- A glowing red tongue in the snapping jaw of a toy monster.
- Datum: the jaw's pivot axis with the jaw shut; X across, Y rearward, Z up.
- The jaw is a bowl. At Z −3.4 its inside is an ellipse with half axes of 13.7 across and 22.2 lengthwise, centred at Y −2.
- Two rib tops at Z −3.4 support the tongue, at Y −13, X ±5 to ±14. A slot 2.9 × 1.9 in the bowl, at Y −21.5, receives a locating feature. The bowl's wall slopes there: it spans Z −5.7 to −7.8 at the slot's front edge and Z −7.4 to −9.3 at its rear edge.
- A Ø4 bulb lies behind and below, at Z −10, Y 1 to −8.
- Keep below Z 4, clear of the upper teeth, and in front of Y −6.
- The jaw shuts about 1.5 times a second; the tongue itself carries no load.
- Yearly need: 100,000.

Light has to come through from below, so the piece is moulded in clear red PS, only 1.4 mm thick. It carries no load, and PS's brittleness matters little down in the bowl.

Its outline follows the bowl with half axes of 13.3 and 21.8 mm, leaving about 0.4 mm all round, and is cut straight at Y −6.6. It lies on the two ribs and is cemented there. A peg of 2.6 × 1.6 mm, 4.5 mm long, drops into the front slot and fixes its place while the cement sets. The slot's rear edge, at Z −7.4, sets that length: a peg of 3.6 mm would end 0.4 mm above it, and would hold the tongue forward and sideways but let it slide back. This one ends at Z −7.9, 0.5 mm below that edge and still within the bowl's wall.

Five raised rings, 0.35 mm high, break up the flat top and catch the light. Along the back stands a low wall with four blunt teeth, which end at Z 3.2, below the upper ones. Everything rises or falls straight from the plate, so a plain two-part mould does, with the gate on the back edge, out of sight.

The model, in CadQuery:

```python
"""Tongue lens."""

import cadquery as cq

SIDES = (-1, 1)
DRAFT = 1.0
TONGUE_SUNK, TONGUE_T = 3.4, 1.4

JAW_CENTRE = -2

low, top, back = -TONGUE_SUNK, TONGUE_T - TONGUE_SUNK, -6.6

tongue = (
    cq.Workplane("XY", origin=(0, JAW_CENTRE, low))
    .ellipse(13.3, 21.8)
    .extrude(TONGUE_T)
    .cut(
        cq.Workplane("XY", origin=(0, back, low - 1))
        .box(40, 40, TONGUE_T + 2, centered=(True, False, False))
    )
)

for r in (1.2, 2.6, 4, 5.4, 6.8):
    ring = (
        cq.Workplane("XZ", origin=(0, -15.5, top))
        .polyline([(r - 0.55, -0.1), (r + 0.55, -0.1), (r + 0.15, 0.35), (r - 0.15, 0.35)])
        .close()
        .revolve(360, (0, 0, 0), (0, 1, 0))
    )
    tongue = tongue.union(ring)

wall = cq.Workplane("XY", origin=(0, back - 1.3, top)).box(24, 1.3, 2.6, centered=(True, False, False))
tongue = tongue.union(wall)

posts = (
    cq.Workplane("XY", origin=(0, 0, top))
    .pushPoints([(s * x, back - 1.2) for s in SIDES for x in (6.3, 11.3)])
    .rect(1.8, 2.4)
    .extrude(5.2, taper=DRAFT)
    .faces(">Z")
    .edges()
    .fillet(0.5)
)
tongue = tongue.union(posts)

# reaches below the slot's rear edge
tab = cq.Workplane("XY", origin=(0, -21.5, low)).rect(2.6, 1.6).extrude(-4.5, taper=DRAFT)
tongue = tongue.union(tab)

result = tongue
```
